Four motor pods on each drone, 80,000 a year, need a lid that hides three screw heads, sheds rain, stays on under motor vibration and still comes off for service with a thin blade. Measured from the drone's feet, the lid lies in a round seat 23.8 mm across whose floor is at 78.6 mm and whose rim is at 79 mm; the screw heads below reach 77.6 mm. At one place in the seat's edge a notch 4 mm wide, which runs 0.5 mm out past the seat's wall and down to 77.6 mm, lets the blade under the lid. On the pod's axis is a collar with a 9 mm bore that ends below at 72.2 mm, with free space under it down to 68 mm, and nothing else is there to hold the lid.

The collar is the only hold, so the cap is a disc with two snap hooks, moulded in one piece of PC-ABS. Two narrow slides free the barbs.

The disc is 23.6 mm across, 0.1 mm clear of its seat all round, and 1.1 mm thick. It passes 1 mm over the screw heads, and its top edge is rounded by 0.5 mm.

Each hook is 2.4 mm wide and 1 mm thick. Its flat barb reaches 0.4 mm past the round bore in the middle and 0.56 mm at its corners. Over the 7.1 mm from root to barb, that bends the hook to a strain of 1.5 × 1 × 0.56 / 7.1² = 1.7 %, which PC-ABS takes for occasional service only if the root is rounded. In a sharp corner between hook and disc the strain would be well above that and a crack could start. So the corner at the hook's outer face, which is the stretched one, has a radius of 0.5 mm, half the hook's thickness; the 2.4 mm between disc and collar leave room for it. The barbs are ramped on both sides: the lower ramp lets the cap push in, the upper one lets a blade lift it out without breaking a hook. Less than 0.1 mm of axial play remains.

The model, in CadQuery:

```python
"""Pod cap."""

import cadquery as cq

HUB_TOP = 79
CAP_R = 11.8
CAP_TOP = 79.7
HOOK_R, COLLAR_LOW = 4.5, 72.2  # the collar that the cap's hooks catch under

under, catch = HUB_TOP - 0.4, COLLAR_LOW
cap = (
    cq.Workplane("XY", origin=(0, 0, under))
    .circle(CAP_R)
    .extrude(CAP_TOP - under)
    .faces(">Z")
    .edges()
    .fillet(0.5)
)

back, face = HOOK_R - 1.2, HOOK_R - 0.2
root, inside = under + 0.01, under + 0.3  # the hook's root runs into the disc
hook = (
    cq.Workplane("XZ")
    .moveTo(back - 0.1, inside)
    .lineTo(back, catch - 2)
    .lineTo(face - 0.05, catch - 2)
    .lineTo(face + 0.6, catch - 0.8)
    .lineTo(face + 0.6, catch - 0.6)
    .lineTo(face, catch)
    .lineTo(face, root - 0.5)
    .tangentArcPoint((face + 0.5, root), relative=False)
    .lineTo(face + 0.6, root)
    .lineTo(face + 0.6, inside)
    .close()
    .extrude(1.2, both=True)
)  # ramped both ways, and round in the stretched corner
for angle in (0, 180):
    cap = cap.union(hook.rotate((0, 0, 0), (0, 0, 1), angle))

result = cap
```
